If a prosthetic hand is forced open, a gear wheel must slip on its shaft at 1.8 to 2.4 N m, above the motor's 1.46 N m; this hub joins the two. From a shoulder on the shaft (zero) runs a 5.18 mm seat, 8.96 mm long, with flats 3.9 mm apart from 5.2 mm on; the hardened wheel starts at 6.76 mm with a coned bore, 14 mm there and widening away from the shoulder at 20 degrees half angle, and against its face lie a 0.5 mm plate (8.2 mm bore, flats 6.4 mm apart, rubbing out to 8.2 mm radius) and three disc springs of 8.2 mm bore, 625 N, down to 3.8 mm. Two M7 × 0.5 nuts fill 0.1 to 3.8 mm, the upper one with an 8 mm pilot up to 4.3 mm and 0.6 mm to move up; grease gives a friction of 0.10 to 0.13, the wheel must be free to move 0.35 mm away from the shoulder as it wears, and 1,200 are needed a year.

Greased bronze slips smoothly on hardened steel, so hub and cone are one piece of phosphor bronze. Cone, thread and bore are turned in one chucking, which keeps the wheel true.

The slip torque is 0.1 × 625 × (7.45 / sin 20° + 7.6) = 1.84 N m, and 2.4 N m at a friction of 0.13. A cone of 20 degrees is far steeper than the friction angle, so the wheel lets go again. The cone starts at 7.11 mm, 0.35 mm past the wheel's face, which is the room for wear.

An 8 mm guide from 4.9 mm on centres the springs with the nut's pilot. Below it are a thread relief of 6.3 mm and the M7 thread. Over the 5.2 mm bore the relief carries 625 / 9.9, about 63 MPa.

Flats 6.2 mm apart turn the plate with the hub, so nothing rubs on the springs. The bore is round up to 5.4 mm to centre the hub, and flatted beyond that to drive it.

The model, in CadQuery:

```python
"""Clutch hub. The shaft's shoulder, the brief's zero, lies at z = 10.84; z points away from it, toward the cone."""

import cadquery as cq
from math import radians, tan

END_PLAY = 0.1
LEAD = 0.3  # lead-in chamfers
NEAR_IN, FAR_IN = -6.5, 20.5
WHEEL_Y = 17.6
CONE_D, CONE_ANGLE, CONE_WEAR = 14, 20, 0.35  # the wheel is pressed on a greased bronze cone: small end, half angle, room to follow 0.12 of wear
PRESSURE_T = 0.5
CLUTCH_SPRING, CLUTCH_SPRINGS = (16, 8.2, 0.7, 0.82), 3  # in series, each 1.15 high when free: 625 N over 1 mm of travel
CLUTCH_THREAD = 7
CLUTCH_FLATS = 6.2
CLUTCH_RELIEF = (6.3, 1)
CLUTCH_GUIDE, CLUTCH_PILOT, CLUTCH_TAKE_UP = 8, 0.5, 0.6  # the hub and a pilot on the nut centre the springs; the nut's room to follow
CLUTCH_NUT_T = 1.6
LAY_SEAT = 5.2
LAY_FLATS = 4
LAY_PLAY = 0.2
LAY_FLANGE_T = 0.5


def flatted(diameter, flats):
    """A circle with two flats, which face +x and -x."""
    return cq.Sketch().circle(diameter / 2).rect(flats, 2 * diameter, mode="i")


def flat_cuts(diameter, flats, start, end):
    """What is milled off a round to leave those flats, from z = start to end."""
    return (
        cq.Workplane("XY", origin=(0, 0, start))
        .rarray(flats + diameter, 1, 2, 1)
        .rect(diameter, diameter)
        .extrude(end - start)
    )


LAY_SHOULDERS = (NEAR_IN + LAY_FLANGE_T + LAY_PLAY, FAR_IN - LAY_FLANGE_T - LAY_PLAY)
PRESSURE_Y = WHEEL_Y - PRESSURE_T
CLUTCH_NUT_Y = PRESSURE_Y - CLUTCH_SPRINGS * CLUTCH_SPRING[3]
HUB_FROM, GUIDE_Y = CLUTCH_NUT_Y - 2 * CLUTCH_NUT_T - CLUTCH_PILOT - END_PLAY, CLUTCH_NUT_Y + CLUTCH_PILOT + CLUTCH_TAKE_UP
HUB_KEY_Y, CONE_Y, HUB_TO = GUIDE_Y + 0.5, WHEEL_Y + CONE_WEAR, LAY_SHOULDERS[1] - END_PLAY


def cone_radius(y):
    return CONE_D / 2 + (y - WHEEL_Y) * tan(radians(CONE_ANGLE))


CLUTCH_HUB = [(CLUTCH_THREAD / 2 - LEAD, HUB_FROM), (CLUTCH_THREAD / 2, HUB_FROM + LEAD), (CLUTCH_THREAD / 2, GUIDE_Y), (CLUTCH_GUIDE / 2, GUIDE_Y),
              (CLUTCH_GUIDE / 2, CONE_Y), (cone_radius(CONE_Y), CONE_Y), (cone_radius(HUB_TO), HUB_TO)]

hub = (
    cq.Workplane("XZ")
    .polyline(CLUTCH_HUB + [(0, HUB_TO), (0, HUB_FROM)])
    .close()
    .revolve(360, (0, 0), (0, 1))
)
relief = (
    cq.Workplane("XY", origin=(0, 0, GUIDE_Y))
    .circle(CLUTCH_GUIDE)
    .circle(CLUTCH_RELIEF[0] / 2)
    .extrude(-CLUTCH_RELIEF[1])
)
seat = cq.Workplane("XY", origin=(0, 0, HUB_FROM)).circle(LAY_SEAT / 2).extrude(HUB_KEY_Y - HUB_FROM)
key = (
    cq.Workplane("XY", origin=(0, 0, HUB_KEY_Y))
    .placeSketch(flatted(LAY_SEAT, LAY_FLATS))
    .extrude(HUB_TO - HUB_KEY_Y)
)

result = (
    hub.cut(relief)
    .cut(seat)
    .cut(key)
    .cut(flat_cuts(CLUTCH_GUIDE, CLUTCH_FLATS, HUB_FROM, CONE_Y))
)
```
